A lift for 600 kg is built between two upright plates; this one also carries the lift's gearmotor. 300 a year, indoors. From the gearmotor's axis (rearward, up): the reducer sits inside, with a 120 mm pilot and twelve M6 on a 146 circle, and gives up to 400 N m. Two 30 mm shafts in 34 mm flanged bushes pass at (-130, 0) and (210, 0); the bush flanges, 42 across, lie outside, and levers turn 2 mm off the outer face, over the reducer's screws but no others. Spacer bars with 20 mm spigots meet it at (-120, 53) and (152, -67). Support pins with 25 mm seats and 29 x 2 heads enter from outside at (-108, -51) and (262, 13), up to 2.9 kN each. A guide block inside has M8 at (90, -15), (144, -15), (90, 59) and (144, 59), and 10 mm dowels at (91, 22) and (143, 22). A floor lies 102 below, and a moving plate comes down to 103 above.

This plate keeps two shafts, a gearmotor and a guide in line, so positions matter more than strength. I laser the outline from 12 mm S355, then bore the seats, and zinc it. The dowel holes are drilled, bored true and reamed in one set-up, within 0.02, because they set the guide.

The outline swells to a 172 circle round the reducer, which leaves 6 mm of rim outside the M6 countersinks. At 400 N m each of the twelve screws takes 400 / 0.073 / 12 = 460 N. They are sunk from outside, so levers can pass close by.

Rolled plate varies in thickness, so a 44 mm spot face under each bush flange, cut to leave 11.5 from the inner face, sets the shafts' end play. In plate of exactly 12 it is 0.5 deep. The support pins' bores have a 30 x 1.5 recess outside for the heads. Two windows between the seats lighten the plate.

The model, in CadQuery:

```python
"""Motor cheek: the plate that carries the gearmotor.

x runs rearward and y up, with the gearmotor's axis at (-92, 125); z = 0 is the inner face, and z = 12 the outer one.
"""

import math
import cadquery as cq

STROKE, LIFT_Y, SHAFT_Z, SHAFT_D, SHAFT_BUSH = 60, 170, 125, 30, 34
LIFT_ARM = 60
CRANK_Y = -92
ROD_SEAT = 25
BASE_HEAD_SEAT = (30, 1.5)  # recess for a support pin's head: diameter and depth
CHEEK_T = 12
CHEEK_TOP = 200
CHEEK_BOTTOM = 34
SPOT_FACE = (44, 0.5)  # under the shaft bushes: diameter, and depth in plate of exactly 12
BASE_Y, BASE_PIVOT_Z = 200, 74
SWING_TOP = (170, 138)  # axis of the rear support pin
BAR_SPIGOT = 20
BARS = [(-212, 178), (60, 58)]
GUIDE_Y = 25
GUIDE_TOP = 218
GUIDE_BLOCK = (70, 120, 45)
GUIDE_SCREWS, GUIDE_SCREWS_AT, GUIDE_DOWEL_X = (54, 74), (0, -11), 26
LIFT_PILOT = 120
LIFT_PCD = 146
LIFT_SEAT_D = 172
SWING = math.degrees(math.asin(STROKE / 2 / LIFT_ARM))  # of the levers on the shafts, each way from level
SHAFT_Y = [y - LIFT_ARM * math.cos(math.radians(SWING)) for y in (-LIFT_Y, LIFT_Y)]
DOWEL_D = 10
CLEARANCE = {3: 3.4, 4: 4.5, 5: 5.5, 6: 6.6, 8: 9, 10: 11}
SINK = {4: 9, 5: 11.3, 6: 13.5, 8: 18}
LEAD_IN = 0.5
SHAFT_BUSH_CHAMFER = (SHAFT_BUSH - SHAFT_D) / 2
SIDES = (1, -1)


def polar(radius, angle, about=(0, 0)):
    return about[0] + radius * math.cos(math.radians(angle)), about[1] + radius * math.sin(math.radians(angle))


def grid(size, about=(0, 0)):
    return [(about[0] + i * size[0] / 2, about[1] + j * size[1] / 2) for i in SIDES for j in SIDES]


def bolt_circle(diameter, count, start=0, about=(0, 0)):
    return [polar(diameter / 2, start + 360 * k / count, about) for k in range(count)]


def both(points):
    return [(side * x, y) for x, y in points for side in SIDES]


def mouths(part, *diameters, z=None):
    """Edges of the bores of these diameters, on one face or on both."""
    return [
        e for e in part.edges("%CIRCLE").vals()
        if e.IsClosed()
        and any(abs(2 * e.radius() - d) < 0.01 for d in diameters)
        and (z is None or abs(e.Center().z - z) < 0.01)
    ]


def rounded(*corners):
    """A plate on a polygon of corners (x, y, radius), given counter-clockwise."""
    plate = cq.Workplane("XY").polyline([c[:2] for c in corners]).close().extrude(CHEEK_T)
    for x, y, radius in corners:
        if radius:
            corner = cq.selectors.NearestToPointSelector((x, y, CHEEK_T / 2))
            plate = plate.edges("|Z").edges(corner).fillet(radius)
    return plate


def window(x, y, width, height, radius):
    return cq.Workplane("XY", origin=(x, y, 0)).rect(width, height).extrude(CHEEK_T).edges("|Z").fillet(radius)


def turned(*profile):
    """A solid of revolution about z from corners (diameter, z)."""
    return cq.Workplane("XZ").polyline([(d / 2, z) for d, z in profile]).close().revolve(360, (0, 0), (0, 1))


GUIDE_MID = GUIDE_TOP - GUIDE_BLOCK[1] / 2
GUIDE_HOLES, GUIDE_DOWELS = grid(GUIDE_SCREWS, GUIDE_SCREWS_AT), both([(GUIDE_DOWEL_X, GUIDE_SCREWS_AT[1])])
CHEEK_DOWELS = [(GUIDE_Y + y, GUIDE_MID + z) for y, z in GUIDE_DOWELS]
BASE_PINS = [(-BASE_Y, BASE_PIVOT_Z), SWING_TOP]
LIFT_SCREWS = bolt_circle(LIFT_PCD, 12, 15, about=(CRANK_Y, SHAFT_Z))


def cheek_blank(seat):
    """seat: the diameter to which it swells round the gearmotor's axis."""
    y, z = SWING_TOP
    blank = rounded(
        (-226, 48, 24), (-170, 48, 30), (-150, 52, 30), (10, 52, 20), (40, CHEEK_BOTTOM, 20), (85, CHEEK_BOTTOM, 15),
        (135, 92, 25), (y + 26, z - 20, 22), (y + 26, z + 22, 22), (150, 184, 30), (55, CHEEK_TOP, 30),
        (-238, CHEEK_TOP, 10), (-256, SHAFT_Z, 40),
    )
    return (
        blank.union(cq.Workplane("XY", origin=(CRANK_Y, SHAFT_Z, 0)).circle(seat / 2).extrude(CHEEK_T))
        .edges("|Z")
        .filter(lambda e: abs(math.hypot(e.Center().x - CRANK_Y, e.Center().y - SHAFT_Z) - seat / 2) < 0.01)
        .fillet(10)
        .cut(window(14, 80, 48, 32, 15))
        .cut(window(86, 160, 34, 40, 15))
    )


def base_pin_seat():
    """The room for a support pin, with its head in the outer face."""
    (head, depth), mouth = BASE_HEAD_SEAT, ROD_SEAT + 2 * LEAD_IN
    floor = CHEEK_T - depth
    return turned((0, 0), (mouth, 0), (ROD_SEAT, LEAD_IN), (ROD_SEAT, floor - LEAD_IN), (mouth, floor), (head, floor), (head, CHEEK_T), (0, CHEEK_T))


cheek = (
    cheek_blank(LIFT_SEAT_D)
    .faces(">Z").workplane(origin=(0, 0, CHEEK_T))
    .pushPoints([(y, SHAFT_Z) for y in SHAFT_Y]).cboreHole(SHAFT_BUSH, *SPOT_FACE)
    .pushPoints(BARS).hole(BAR_SPIGOT)
    .pushPoints([(GUIDE_Y + y, GUIDE_MID + z) for y, z in GUIDE_HOLES]).hole(CLEARANCE[8])
    .pushPoints(CHEEK_DOWELS).hole(DOWEL_D)
    .pushPoints([(CRANK_Y, SHAFT_Z)]).hole(LIFT_PILOT)
)
cheek = cheek.newObject(mouths(cheek, SHAFT_BUSH, z=CHEEK_T - SPOT_FACE[1])).chamfer(SHAFT_BUSH_CHAMFER)
cheek = cheek.newObject([*mouths(cheek, SHAFT_BUSH, z=0), *mouths(cheek, BAR_SPIGOT, LIFT_PILOT)]).chamfer(LEAD_IN)
for x, y in BASE_PINS:
    cheek = cheek.cut(base_pin_seat().translate((x, y, 0)))
cheek = cheek.pushPoints(LIFT_SCREWS).cskHole(CLEARANCE[6], SINK[6], 90)

result = cheek
```
